The cylinder that moves a robot's foot hangs by its eye on a cross pin between two shin plates. Something must keep the eye in the middle of the pin, one piece on each side.

- Pin: 9.96 mm diameter.
- Plates: inner faces 106 mm apart.
- Eye: 34.4 mm wide and 20 mm in diameter, centred between the plates.
- The eye swings a few degrees as the foot moves and must never be pinched.
- Side forces are small; the cylinder's pull goes into the pin.
- The piece is slid on from the pin's end before the plate closes the shin.
- Eight a year.

A loose tube on the pin is the simplest stop. Between eye and plate there are (106 - 34.4) / 2 = 35.8 mm. I make the tube 35.5 mm long, so 0.3 mm of play remains on each side and the eye can't be pinched.

The bore is 10.2 mm, which slides over the pin without a fit to hold. The outside is 16 mm: it stays within the 20 mm eye and gives a ring of contact 2.4 mm wide inside its chamfer.

It carries hardly any force, so 6061-T6 will do, turned and drilled from bar and anodised. The outer edges have 0.5 mm chamfers. The two ends are alike, so it can't be put on the wrong way round.

The model, in OpenSCAD:

```openscad
// Sleeve.

$fn = 96;

LEAD_IN = 0.5;
CHEEK_T = 8;
DRIVE_L = 88;
HUB_T = 9;
SHIN_HALF = DRIVE_L / 2 + HUB_T;
PIN_D = 10;
SLEEVE_D = 16;
ANKLE_GAP = 14.4;
BUSH_FLANGE = 2;
SLEEVE_GAP = 0.3;
EYE_HALF = ANKLE_GAP / 2 + CHEEK_T + BUSH_FLANGE;


// Turns (diameter, z) corners about the z axis.
module revolved(profile) {
    rotate_extrude()
        polygon([for (p = profile) [p[0] / 2, p[1]]]);
}

// A tube with its outer rims chamfered by lead_in.
module tube(outside, bore, z0, z1, lead_in) {
    revolved([
        [bore, z0],
        [outside - 2 * lead_in, z0],
        [outside, z0 + lead_in],
        [outside, z1 - lead_in],
        [outside - 2 * lead_in, z1],
        [bore, z1]
    ]);
}


tube(SLEEVE_D, PIN_D + 0.2, 0, SHIN_HALF - EYE_HALF - SLEEVE_GAP, LEAD_IN);
```
